A small robot's wheel needs a spindle that carries the load, so that its gearbox passes torque only. All positions run outward from the gearbox's mounting face.

- Gearbox shaft: 14 mm, 30 long, with a 5 × 5 × 20 key centred at 17, standing 2 mm proud.
- Bearings: 25 mm bore, at 11 to 18 and 31 to 38, with a loose sleeve between their inner rings.
- Shaft seal for 28 mm, at 40 to 46, where the fixed housing ends.
- Wheel rim: its 5 mm web bears at 55, with a 24 mm centring bore and four M5 × 12 screws on a 42 mm circle.
- A bought 20 × 4 mm cap closes the outer end.

Torque is 4.3 N·m, 12 at peak. The wheel brings 250 N at 44 mm, and 150 N sideways at 85 mm radius. Hair and mop water are about. 2,000 a year.

One hollow turned piece can do all of this: the gearbox shaft enters at one end, and the rim bolts to the other. C45 suits the key. At 12 N·m it presses with 1,700 N on about 15 × 2 mm, or 57 MPa.

The seats, groove, flange and bore are turned in one chucking, so they run true to each other. The bearing seat is 25.01 mm, a light press. A 28 mm step at 38 mm stops the outer bearing and goes on as the seal's running surface. Turning alone isn't enough there: soft C45 wears under a gritty lip, and the tool's fine spiral can carry mop water past it. So this surface is induction-hardened to at least 55 HRC, then plunge-ground to 28 mm and Ra 0.2 to 0.8 µm; the drawing asks for both. The heat can warp the bearing seat beside it, so that is turned oversize too, and both are ground to size afterwards in one setting, on a mandrel in the bore. A grinding wheel's edge is never quite sharp, and would leave a fillet at the step that can hold the bearing off it. A relief 1 mm wide and 0.2 mm deep ends the seat there, and the bearing still sits on 6 of its 7 mm. At the flange the last millimetre stays as turned, clear of the seal. The model below has the finished diameters. A circlip groove ending at 11 mm holds the inner bearing, with the sleeve between the two.

The flange is 56 mm in diameter and 7 mm thick, and starts 2 mm clear of the housing. The screws pass 5 mm of web and use all 7 mm of its thread. A 23.96 mm pilot, 4 mm long, centres the rim.

The keyway is 2.3 mm deep and broached right through. It stays inside the 20 mm recess for the cap, which therefore seals it. The piece is blackened.

CAD program (CadQuery, mm):

```python
"""Spindle. Hollow: the motor's shaft and key go in at one end; the other takes the rim and a sealing cap."""

import math
import cadquery as cq


def circle_of(count, d, start=0):
    return [(d / 2 * math.cos(a := math.radians(start + 360 * k / count)), d / 2 * math.sin(a)) for k in range(count)]


MOTOR_SHAFT = (14, 30)
KEY_W = 5
KEY_WAY = 2.3
BEARING_BORE = 25
BEARING_W = 7
BEARING_AT = (11, 31)
SEAT_RELIEF = (1, 0.2)  # for the grinding wheel, where the bearing seat meets its shoulder: width, depth
SEAL_BORE = 28  # induction-hardened to at least 55 HRC, then plunge-ground to Ra 0.2 to 0.8, in one setting with the bearing seat
END_CAP = (20, 4)
SPINDLE_FROM, SPINDLE_FLANGE, SPINDLE_PILOT = 7, (56, 48, 55), (24, 4)  # flange: diameter, from, to
WHEEL_BOLTS = circle_of(4, 42, 45)
LEAD_IN = 0.5


def turn(*corners):
    """Revolves corners (diameter, z) about z; a third number chamfers the corner."""
    points = [cq.Vector(d / 2, z) for d, z, *_ in corners]
    profile = []
    for k, (p, corner) in enumerate(zip(points, corners)):
        if corner[2:]:
            profile += [p + (points[(k + step) % len(points)] - p).normalized() * corner[2] for step in (-1, 1)]
        else:
            profile.append(p)
    return cq.Workplane("XZ").polyline(profile).close().revolve(360, (0, 0, 0), (0, 1, 0))


CLIPS = {25: (23.9, 1.2, 1.3), 12: (11.5, 1, 1.1)}  # DIN 471: groove, thickness, groove's width

(d, start, end), (pilot_d, pilot_l), (groove, _, width) = SPINDLE_FLANGE, SPINDLE_PILOT, CLIPS[BEARING_BORE]
seat, clip, shoulder, bore = BEARING_BORE + 0.01, BEARING_AT[0], BEARING_AT[1] + BEARING_W, MOTOR_SHAFT[0]  # k5
cap, cap_floor = END_CAP[0], end + pilot_l - END_CAP[1] - LEAD_IN
relief_d, relief_from = seat - 2 * SEAT_RELIEF[1], shoulder - SEAT_RELIEF[0]

spindle = turn(
    (seat, SPINDLE_FROM, LEAD_IN), (seat, clip - width), (groove, clip - width), (groove, clip), (seat, clip),
    (seat, relief_from), (relief_d, relief_from), (relief_d, shoulder), (SEAL_BORE, shoulder, LEAD_IN), (SEAL_BORE, start),
    (d, start, LEAD_IN), (d, end, LEAD_IN), (pilot_d - 0.04, end), (pilot_d - 0.04, end + pilot_l, LEAD_IN),
    (cap, end + pilot_l, LEAD_IN), (cap, cap_floor), (bore, cap_floor), (bore, SPINDLE_FROM, LEAD_IN),
)
keyway = cq.Workplane("XY").box(bore / 2 + KEY_WAY, KEY_W, end + pilot_l, centered=(False, True, False))
spindle = spindle.cut(keyway)
spindle = (
    spindle.copyWorkplane(cq.Workplane("XY", origin=(0, 0, end)))
    .pushPoints(WHEEL_BOLTS)
    .hole(5, end - start)
)

result = spindle
```
